The forearm of a robot is bolted on through a round hole in its front wall, between the fork arms that carry the wrist. Afterwards the hole must be closed against coolant, to IP67, and opened again for repairs.

All positions are from the hole's axis and the flat seat round it:

- Hole 57 mm in diameter, in a wall 5.5 mm thick.
- Seat in a recess 75 mm across, with four M3 threads on a 67 mm circle. The threads pass right through the wall.
- In front, the wrist swings to within 20 mm of the seat. Keep 3 mm clear of it.
- Behind, a motor stands 13 mm from the seat.
- No load but water pressure and the odd knock from the gripper's lines.
- Yearly need: 800.

A round hole that must be watertight and reopened suits a plug with an O-ring. The ring seals on the bore, so the seal does not depend on how evenly the four screws are tightened. Their threads pass through the wall outside the ring, though, and would let coolant by. The screws therefore go in with medium threadlocker, which seals the threads and still yields to a hand key; it is renewed each time the cap has been off.

I turn the cap from 6061 bar, drill it and paint it. The spigot, its groove and the flange's underside are masked from the paint, since a coat is thicker than the 0.02 mm of play that the spigot has on each side. The spigot is 56.96 mm in diameter and 6.5 mm long, with a 1 mm lead-in that guides it into the hole. The groove is 2 mm wide for a 1.5 mm cord and lies 2 to 4 mm behind the seat, inside the 5.5 mm wall. The spigot ends 6.5 mm short of the motor.

The flange is 74 mm across and 3 mm thick, with four 3.4 mm holes. In front, a shallow stepped dome rises 5.6 mm above it. The whole cap stands 8.6 mm proud of the seat, which leaves over 11 mm to the swinging wrist.

The model, in CadQuery:

```python
"""Throat cap."""

import cadquery as cq

FIT = 0.04  # comes off every spigot that slips into a reamed or bored seat
GLAND = 1.15
GLAND_WIDTH = 2
LEAD = 0.5  # lead-in chamfer
CLEAR = {3: 3.4}  # ISO 273 medium
CAP_D = 57
CAP_FLANGE = 74
CAP_T = 3
CAP_PCD = 67
CAP_GLAND = -3


def gland(d, z):
    """An O-ring's groove in a turned pilot of diameter d."""
    return (
        cq.Workplane("XY", origin=(0, 0, z - GLAND_WIDTH / 2))
        .circle(d / 2 + 0.1)
        .circle(d / 2 - GLAND)
        .extrude(GLAND_WIDTH)
    )


spigot_r = (CAP_D - FIT) / 2
flange_r = CAP_FLANGE / 2

CAP = [
    (0, -6.5),
    (spigot_r - 1, -6.5),
    (spigot_r, -5.5),
    (spigot_r, 0),
    (flange_r, 0),
    (flange_r, CAP_T - LEAD),
    (flange_r - LEAD, CAP_T),
    (30, CAP_T),
    (28, CAP_T + 2),
    (23, CAP_T + 2),
    (20, CAP_T + 3.2),
    (14, CAP_T + 4.8),
    (7, CAP_T + 5.6),
    (0, CAP_T + 5.6),
]

bolt_holes = (
    cq.Workplane("XY", origin=(0, 0, CAP_T))
    .polarArray(CAP_PCD / 2, 45, 360, 4)
    .circle(CLEAR[3] / 2)
    .extrude(-(CAP_T + 0.3))
)

result = (
    cq.Workplane("XZ")
    .polyline(CAP)
    .close()
    .revolve(360, (0, 0, 0), (0, 1, 0))
    .cut(bolt_holes)
    .cut(gland(CAP_D, CAP_GLAND))
)
```
